This baffle meters the water in a nozzle: a gloved hand turns it 90 degrees and it moves 5 mm forward. It slides on a fixed 53.85 mm core, guided by two opposed M12 × 1 screws whose 14 mm heads seat 37 mm from the axis. All positions are from the screws' axis at the low setting under pressure. Behind it, a lip of 60 degrees half angle is 94 mm across at 22 mm; the ring gap there must be about 650 mm², and water arrives through a 76 mm bore.

Two fixed O-rings on the core, at 14.4 and 19.4 mm behind, must stay covered throughout. With the baffle fully forward, its front must be no more than 16.6 mm ahead of the screws' low-setting axis. Water at 10.3 bar pushes it forward with 4.8 kN. It must slide off forwards for service. Build rate: 500 a year.

The gap has to stay true, so the stem is turned from 6061-T6, then milled and hard anodised. Its 94 mm rim lies 19.5 mm behind the screws: 2.5 mm from the lip along the axis, 2.17 mm square to it, or 647 mm². The land behind the rim slopes at 66 degrees against the lip's 60, so at small gaps the rim is the narrowest place.

The 54 mm bore reaches 27.5 mm behind the screws, which covers the rear O-ring after 5 mm of travel. Its end flares to 55.4 mm, to ease the rings in. The rear hub is 58 mm across; its 2 mm wall sees 1.03 × 58 / 4 = 15 MPa.

The front collar is cut down to 64 mm, leaving two 18 mm bosses for the screws. Six scallops of 25 mm diameter give the glove a hold. They open to the front for the cutter and end before the rim.

The part in CadQuery (millimetres):

```python
"""Stem. Its front face is at z = 0 and z runs rearward; the screws' axis is at z = 10.5."""

from math import cos, radians, sin, tan
import cadquery as cq

LUG_ROOT = 5.5
SLEEVE_D = 54
DISC_D, DISC_Z, RIM_Z, STEM_L, KNOB_Z, HUB_D = 94, 26, 30, 40, 11, 58
STEM_SCREW_Z, DETENT_ANGLES = 10.5, (0, 180)
LAND_W, LAND_ANGLE = 4, 66  # the land runs nearly parallel to the lip
KNOB_D, SCALLOP_D, SCALLOP_AT = (76, 86), 25, 48
SCALLOP_ANGLES = [angle for angle in range(0, 360, 45) if angle not in DETENT_ANGLES]
STEM_COLLAR = dict(d=64, lug_d=KNOB_D[0], lug_w=18)  # a boss for each screw
CHAMFER, BACK_FILLET = 0.5, 6
STEM_FRONT = [(KNOB_D[0] / 2 - CHAMFER, 0), (KNOB_D[0] / 2, CHAMFER), (KNOB_D[0] / 2, KNOB_Z),
              (KNOB_D[1] / 2, DISC_Z), (DISC_D / 2 - CHAMFER, DISC_Z), (DISC_D / 2, DISC_Z + CHAMFER),
              (DISC_D / 2, RIM_Z)]
STEM_BACK = [(DISC_D / 2 - LAND_W, RIM_Z + LAND_W / tan(radians(LAND_ANGLE))), (HUB_D / 2, RIM_Z + 3.5),
             (HUB_D / 2, STEM_L - CHAMFER), (HUB_D / 2 - CHAMFER, STEM_L)]
STEM_BORE = [(SLEEVE_D / 2 + 0.7, STEM_L), (SLEEVE_D / 2, STEM_L - 2),
             (SLEEVE_D / 2, CHAMFER), (SLEEVE_D / 2 + CHAMFER, 0)]
TIP_D = 70
STEM_SCREW = dict(thread=(12, 1), seat=37, head=(14, 3.5, 1.5))
SPOT_PLAY = 0.5  # round a head


def round_the_lugs(s, length):
    r = s["d"] / 2 + 0.05  # leaves the collar 0.1 mm over its nominal diameter
    lugs = (
        cq.Workplane("XY")
        .circle(r)
        .extrude(length)
        .union(cq.Workplane("XY").rect(s["lug_d"] + 2, s["lug_w"]).extrude(length))
        .edges("|Z")
        .edges(cq.selectors.BoxSelector((-r, -s["lug_w"], -1), (r, s["lug_w"], length + 1)))
        .fillet(LUG_ROOT)
    )
    return cq.Workplane("XY").circle(s["lug_d"]).extrude(length).cut(lugs)


def detent_holes(s, z):
    spot = (
        cq.Workplane("YZ", origin=(s["seat"], 0, z))
        .circle((s["head"][0] + SPOT_PLAY) / 2)
        .extrude(TIP_D)
    )
    return (
        cq.Workplane("YZ", origin=(0, 0, z))
        .circle(s["thread"][0] / 2)
        .extrude(TIP_D, both=True)
        .union(spot)
        .union(spot.mirror("YZ"))
    )


stem = (
    cq.Workplane("XZ")
    .polyline(STEM_FRONT + STEM_BACK + STEM_BORE)
    .close()
    .revolve(360, (0, 0, 0), (0, 1, 0))
)
# both ends of the floor behind the disc
stem = stem.edges(cq.selectors.BoxSelector((-1, -1, RIM_Z + 1), (1, 1, RIM_Z + 4))).fillet(BACK_FILLET)

scallops = (
    cq.Workplane("XY")
    .pushPoints([(SCALLOP_AT * cos(radians(a)), SCALLOP_AT * sin(radians(a))) for a in SCALLOP_ANGLES])
    .circle(SCALLOP_D / 2)
    .extrude(DISC_Z)
)

result = (
    stem.cut(round_the_lugs(STEM_COLLAR, KNOB_Z))
    .cut(scallops)
    .cut(detent_holes(STEM_SCREW, STEM_SCREW_Z))
)
```
